- Rear wall of a carriage that runs round a granite beam on air pads. Datum: carriage middle (x), beam underside (z). The wall's inner face is 19 mm behind the beam.
- Three pad studs, M12 x 1, adjustable: x ±115, z 138, and x 0, z 32. Each pushes back with up to 780 N.
- Three 15 mm cross plates butt against it, mid-heights z -26.5, 196.5 and 258.5; widths 300, 300 and 222 mm. The lower two must return to place exactly.
- Limit switches on the beam look for solid wall along z 88, from x ±85 out to ±150.
- An air manifold inside, centred at z 100, is fed by 6 mm tubes at z 86 and 114.
- Outside: chain bracket at x 70, z 150; circuit board centred at x -10, z 213; cover posts at x ±90, z 5 and 230.
- 60 a year.

Three pads define the carriage's attitude, so their studs need one stiff plate behind them. It is milled from 15 mm 6061 aluminium, which gives each M12 x 1 thread 15 mm of length.

The plate is 300 mm wide and 300 mm high, and narrows to 222 mm above z 215 to match the top cross plate. Nine M6 screws, with heads sunk 7 mm, pull it onto the cross plates' edges. Two pairs of pins, one round and one diamond in each, locate the lower two plates.

Two windows of 90 x 56 mm take out about 0.4 kg. They stop at z 76, so the wall stays solid where the switches look. Two 13 mm holes pass the air feeds.

The outer fittings use threads tapped straight through. All holes are square to the faces, so the part needs only two set-ups.

The model, in build123d:

```python
"""Rear plate."""

import math
from typing import NamedTuple
from build123d import *

X, Y, Z = Vector(1, 0, 0), Vector(0, 1, 0), Vector(0, 0, 1)
BOTH = (-1, 1)
PITCH = {3: 0.5, 4: 0.7, 5: 0.8, 6: 1, 8: 1.25, 10: 1.5, 16: 2}
CLEARANCE = {3: 3.4, 4: 4.5, 5: 5.5, 6: 6.6, 8: 9, 10: 11}
COUNTERBORE = {3: 6.5, 4: 8, 5: 10, 6: 11, 8: 15}
DOWEL_D, DOWEL_L, REAMING = 6, 16, 0.2  # ISO 2338 m6 in H7
PLATE = 15
TAPPED_SHEET = 4
SHEET = 2
TABLE_TOP = 700  # over the floor
RAIL_X, RAIL_W, RAIL_TOP, GROOVE_FLOOR = -810, 100, -16, -84  # guideway section
GUIDE_REAR = 1110
PAD_T = 17
LIFT_T = 21
PAD_GAP = 2
STUD_M = 12
GAP = PAD_T + PAD_GAP
MANIFOLD_FEED = 14
FOOT_Y = 15
SADDLE_Z = LIFT_T + PAD_GAP
CHEEK_X = RAIL_W / 2 + GAP
SADDLE_X = CHEEK_X + PLATE
BEAM_Z, BEAM_Y = 615, -5
LEG_BASE = SADDLE_Z + PLATE
BEAM_D = 110
BEAM_H = 170
SUPPORT_X = 500
RAM_X = -55
REAR_POST_L = 95
FRAME_X = 150
FRAME_WAIST = 215
SPINE_X = 111
FRONT_Y, REAR_Y = -GAP - PLATE, BEAM_D + GAP
FRAME_LOW = -GAP - PLATE
ARM_Z = BEAM_H + GAP
TIE_Z = 251
X_PAD_X = 115
REAR_PAD_Z = (32, 138)
Z_PAD_Z = (285, 550)
X_MANIFOLD_Z = 100
X_SWITCH_Z = 88
Z_BELT_X = 85
Z_IDLER_Z = 1275
MAST_T = 12
RAM_W = 75
CAGE_X = RAM_W / 2 + GAP
RAM_Y = FRONT_Y - CAGE_X
CAGE_Y = RAM_Y - CAGE_X
PULLEY_D = 30.6
BELT_T = 1.5
DRIVE_STAND = 66
IDLER_SEAT = -52
JACK_PIN_X = -4
LINK_T = 12
BELT_BACK = PULLEY_D / 2 + BELT_T
LINK_REACH = BELT_BACK + LINK_T
Y_BELT_X, Y_IDLER_Y, X_IDLER_X = RAIL_X + SADDLE_X + LINK_REACH, -779, 519
SWITCH_W = 12
CHAIN = (58, 22)
CHAIN_R = 38
CHAIN_AT = 70
CHAIN_H = 2 * CHAIN_R + CHAIN[1]
Y_TRAY_Z = -140
X_TRAY_Z = 30
BOARD_T = 1.6
BOARD_HOLES = (40, 35)
BOARD_POST = 8


def frame(at, z, x=None):
    """A place whose z, and x if given, point the ways named."""
    return Location(Plane(origin=at, z_dir=z, x_dir=x if x is not None else Y if abs(z.X) > 0.9 else X))


def middle(span):
    return (span[0] + span[1]) / 2


def about(size, centre=0):
    return centre - size / 2, centre + size / 2


TABLE = Pos(0, 0, TABLE_TOP)
FOOT = TABLE * Pos(RAIL_X, FOOT_Y, RAIL_TOP)
BEAM = TABLE * Pos(0, BEAM_Y, BEAM_Z)
CARRIAGE = BEAM * Pos(RAM_X, 0, 0)
Y_BELT_Z, X_BELT_Z, Z_BELT_Y = GROOVE_FLOOR - IDLER_SEAT, BEAM_H - IDLER_SEAT, DRIVE_STAND - GAP
MAST_X = Z_BELT_X + IDLER_SEAT
IDLERS = [TABLE * frame((Y_BELT_X, Y_IDLER_Y, Y_BELT_Z), Z, -Y),
          BEAM * frame((X_IDLER_X, BEAM_D / 2, X_BELT_Z), Z, X),
          CARRIAGE * frame((Z_BELT_X, Z_BELT_Y, Z_IDLER_Z), X, Z)]
MANIFOLDS = [FOOT * frame((0, 0, SADDLE_Z), -Z, X),
             CARRIAGE * frame((0, REAR_Y, X_MANIFOLD_Z), -Y, Z),
             CARRIAGE * frame((CAGE_X, RAM_Y, middle(Z_PAD_Z)), -X, Y)]
BOARDS = [TABLE * frame((-915, GUIDE_REAR - TAPPED_SHEET, -60), -Y, X),
          BEAM * frame((-750, BEAM_D, 120), Y, X),
          CARRIAGE * frame((-10, REAR_Y + PLATE, 213), Y, -X)]
CHAINS = [FOOT * frame((-SADDLE_X, -CHAIN_AT, Y_TRAY_Z + SHEET + CHAIN_H - RAIL_TOP), Z, Y),
          CARRIAGE * Pos(CHAIN_AT, REAR_Y + PLATE, X_TRAY_Z + SHEET + CHAIN_H)]
REAR_PADS = [*(CARRIAGE * frame((way * X_PAD_X, BEAM_D, REAR_PAD_Z[1]), Y, X * -way) for way in BOTH), CARRIAGE * frame((0, BEAM_D, REAR_PAD_Z[0]), Y, X)]


class Screws(NamedTuple):
    """Like screws: each place lies under a head, grip is what they clamp, sunk the depth of their counterbore."""
    standard: str
    size: float
    length: float
    grip: float
    sunk: float
    places: list

    def only(self, start, stop=None):
        return self._replace(places=self.places[start:stop])

    def on(self, datum):
        return [datum.inverse() * p for p in self.places]

    @property
    def depth(self):
        return math.ceil(self.length - self.grip + 2 * PITCH[self.size])


def screws(size, length, grip, *rows, sunk=0, standard="ISO4762"):
    """Each row: the datums, the way the heads face, and the points under the heads."""
    return Screws(standard, size, length, grip, sunk, [d * frame(p, way) for datums, way, points in rows for d in datums for p in points])


def buttons(size, length, grip, *rows):
    return screws(size, length, grip, *rows, standard="ISO7380")


def plate_screws(*rows):
    """M6 screws sunk in one plate, into the edge of the next; the points lie on the plate's outer face."""
    sunk = 7
    return screws(6, 20, PLATE - sunk, *[(d, way, [Vector(p) - way * sunk for p in points]) for d, way, points in rows], sunk=sunk)


EDGE = PLATE / 2
CHAIN_BRACKET_SCREWS = buttons(4, 10, SHEET, (CHAINS, Y, [(way * 11, SHEET, 20) for way in BOTH]))
REAR_PLATE_SCREWS = plate_screws(([CARRIAGE], Y, [(way * x, REAR_Y + PLATE, z + EDGE) for z, x in ((FRAME_LOW, 130), (ARM_Z, 135), (TIE_Z, 95)) for way in (-1, 0, 1)]))
REAR_COVER_SCREWS = buttons(4, 8, SHEET, ([CARRIAGE], Y, [(side * 90, REAR_Y + PLATE + REAR_POST_L + SHEET, z) for side in BOTH for z in (5, 230)]))
MANIFOLD_SCREWS = screws(4, 20, PLATE, (MANIFOLDS, -Z, [(way * 25, 0, -PLATE) for way in BOTH]))
BOARD_SCREWS = buttons(3, 6, BOARD_T, (BOARDS, Z, [(i * BOARD_HOLES[0], j * BOARD_HOLES[1], BOARD_POST + BOARD_T) for i in BOTH for j in BOTH]))


def posts_under(pattern, height, stud=6):
    """The male-female standoffs that a pattern's screws go into."""
    return Screws("standoff", pattern.size, height + stud, height, 0, [p * Pos(0, 0, -pattern.grip) for p in pattern.places])


BOARD_POSTS = posts_under(BOARD_SCREWS, BOARD_POST, TAPPED_SHEET)
REAR_POSTS = posts_under(REAR_COVER_SCREWS, REAR_POST_L)
CAGE_DOWELS = [(side * (CAGE_X + EDGE), z) for side in BOTH for z in (310, 525)]
DOWEL_ROWS = {
    "cheeks": ("Saddle plate-1", FOOT, -Z, [(side * (CHEEK_X + EDGE), way * 160, SADDLE_Z) for side in BOTH for way in BOTH]),
    "leg": ("Saddle plate-1", FOOT, Z, [(0, y, LEG_BASE) for y in (-73, 143)]),
    "beam left": ("Drive leg-1", BEAM, Z, [(x, BEAM_D / 2, 0) for x in (-786, -714)]),
    "beam right": ("Support flange-1", BEAM, Z, [(SUPPORT_X + way * 25, BEAM_D / 2, 0) for way in BOTH]),
    "rear plate": ("Rear plate-1", CARRIAGE, -Y, [(side * 75, REAR_Y, z + EDGE) for z in (FRAME_LOW, ARM_Z) for side in BOTH]),
    "front plate": ("Front plate-1", CARRIAGE, Y, [(side * 82, -GAP, z + EDGE) for z in (FRAME_LOW, TIE_Z) for side in BOTH]),
    "cage sides": ("Front plate-1", CARRIAGE, -Y, [(x, FRONT_Y, z) for x, z in CAGE_DOWELS]),
    "cage front": ("Front cage plate-1", CARRIAGE, Y, [(x, CAGE_Y, z) for x, z in CAGE_DOWELS[::3]]),
    "mast": ("Front plate-1", CARRIAGE, Y, [(MAST_X - MAST_T / 2, -GAP, z) for z in (512, 546)]),
    **{f"{a} jack": (seat, idler, Z, [(JACK_PIN_X, 0, IDLER_SEAT)]) for a, seat, idler in zip("YXZ", ("Granite table-1", "Granite beam-1", "Mast-1"), IDLERS)},
}
DOWELS = [(row, datum * frame(p, way)) for row, (_, datum, way, points) in DOWEL_ROWS.items() for p in points[::2]]
DIAMOND_PINS = [(row, datum * frame(q, way, Vector(q) - Vector(p))) for row, (_, datum, way, points) in DOWEL_ROWS.items() for p, q in zip(points[::2], points[1::2])]
PINS = {f"{kind}-{k}": pin for kind, pins in (("Dowel", DOWELS), ("Diamond pin", DIAMOND_PINS)) for k, pin in enumerate(pins, 1)}
CUT = Mode.SUBTRACT
ACROSS = {"X": (Plane.YZ, X), "Y": (Plane.XZ, Y), "Z": (Plane.XY, Z)}


def outline(axis, at, corners):
    """A sketch square to an axis. A corner is (u, v), or (u, v, radius)."""
    plane, way = ACROSS[axis]
    with BuildSketch(Plane(way * at, plane.x_dir, plane.z_dir)) as sketch:
        Polygon(*[c[:2] for c in corners], align=None)
        for u, v, *radius in corners:
            if radius and radius[0] > 0:
                fillet(sketch.vertices().sort_by_distance((u, v, 0))[0], radius[0])
    return sketch.sketch


def oblong(us, vs, radius=0):
    return [(us[0], vs[0], radius), (us[1], vs[0], radius), (us[1], vs[1], radius), (us[0], vs[1], radius)]


def symmetric(half):
    return [*half, *((-c[0], *c[1:]) for c in reversed(half))]


def prism(axis, span, corners, mode=Mode.ADD):
    extrude(outline(axis, min(span), corners), abs(span[1] - span[0]), dir=ACROSS[axis][1], mode=mode)


def rounds(d, span, places=(Pos(),), mode=Mode.ADD):
    with Locations(*[p * Pos(0, 0, middle(span)) for p in places]):
        Cylinder(d / 2, abs(span[1] - span[0]), mode=mode)


def holes(d, span, places=(Pos(),)):
    rounds(d, span, places, CUT)


def clearance_holes(pattern, datum):
    holes(CLEARANCE[pattern.size], (-pattern.grip, 0), pattern.on(datum))
    if pattern.sunk:
        holes(COUNTERBORE[pattern.size], (0, pattern.sunk), pattern.on(datum))


def tapped_holes(pattern, datum, through=0):
    """Threads at their major diameter; a blind one is drilled three pitches deeper."""
    mouth, pitch = -pattern.grip, PITCH[pattern.size]
    holes(pattern.size, (mouth - (through or pattern.depth), mouth), pattern.on(datum))
    if not through:
        holes(pattern.size - pitch, (mouth - pattern.depth - 3 * pitch, mouth), pattern.on(datum))


def dowel_holes(datum, *rows):
    """Drilled, and reamed a little past the pin's end."""
    places = [datum.inverse() * place for row, place in PINS.values() if row in rows]
    holes(DOWEL_D, about(DOWEL_L + 2), places)
    holes(DOWEL_D - REAMING, about(DOWEL_L + 3), places)


def adjuster_holes(pads, datum):
    holes(STUD_M, (GAP, SADDLE_Z + PLATE), [datum.inverse() * p for p in pads])


def manifold_holes(axis, datum):
    clearance_holes(MANIFOLD_SCREWS.only(2 * axis, 2 * axis + 2), datum)
    for way in BOTH if axis else (-1, 0, 1):
        holes(13 if way else 11, (-PLATE, 0), [datum.inverse() * MANIFOLDS[axis] * Pos(way * MANIFOLD_FEED, 0)])


span = (REAR_Y, REAR_Y + PLATE)
with BuildPart() as plate:
    prism("Y", span, symmetric([(FRAME_X, FRAME_LOW), (FRAME_X, FRAME_WAIST), (SPINE_X, FRAME_WAIST, 9), (SPINE_X, TIE_Z + PLATE)]))
    for side in BOTH:
        prism("Y", span, oblong(about(90, side * 85), (20, X_SWITCH_Z - SWITCH_W), 15), CUT)
    adjuster_holes(REAR_PADS, CARRIAGE)
    manifold_holes(1, CARRIAGE)
    clearance_holes(REAR_PLATE_SCREWS, CARRIAGE)
    dowel_holes(CARRIAGE, "rear plate")
    for pattern in (CHAIN_BRACKET_SCREWS.only(2), REAR_POSTS, BOARD_POSTS.only(8)):
        tapped_holes(pattern, CARRIAGE, through=PLATE)

result = plate.part
```
